To take the edge off a robot vacuum's blower noise, both side walls of its exhaust channel get a lining, two in each robot and 400,000 a year. The channel is 15 mm wide and 23 mm high, and 18 mm of its length is free between the blower's mouth and the channel's end. The mouth itself is 12.1 × 19.1 mm inside, and the lining must not throttle it; the air is filtered, warm and fast. The linings are glued to the walls, which are part of the robot's shelf.

Foam absorbs sound best when it is thick, but here the free passage sets the limit. The blower's mouth has 12.1 × 19.1 = 231 mm². With 2 mm on each wall, 11 × 23 = 253 mm² stays open. With 3 mm it would be 9 × 23 = 207 mm², less than the mouth, so 2 mm it is.

The piece is a plain rectangle, 16 mm long and 22.4 mm high. That leaves 1 mm at each end and 0.3 mm above and below, so it can be laid in without buckling. Glue over the whole back, right up to the edges, keeps it from lifting in the air stream; rounded corners of 1 mm leave no sharp tips where it could start to peel.

It is cut from sheet with a simple rule die. The same piece fits both walls, so there is no left or right to mix up.

CAD program (CadQuery, mm):

```python
"""Muffler."""

import cadquery as cq

WALL = 2
SHELF_Z = 48
DECK_Z = 73
SHELF_TOP = SHELF_Z + WALL
LINING_L = 16
LINING_T = 2

rise = (DECK_Z - SHELF_TOP) / 2 - 0.3
lining = (
    cq.Workplane("XY")
    .box(LINING_L, 2 * rise, LINING_T, centered=(True, True, False))
    .edges("|Z")
    .fillet(1)
)

result = lining
```
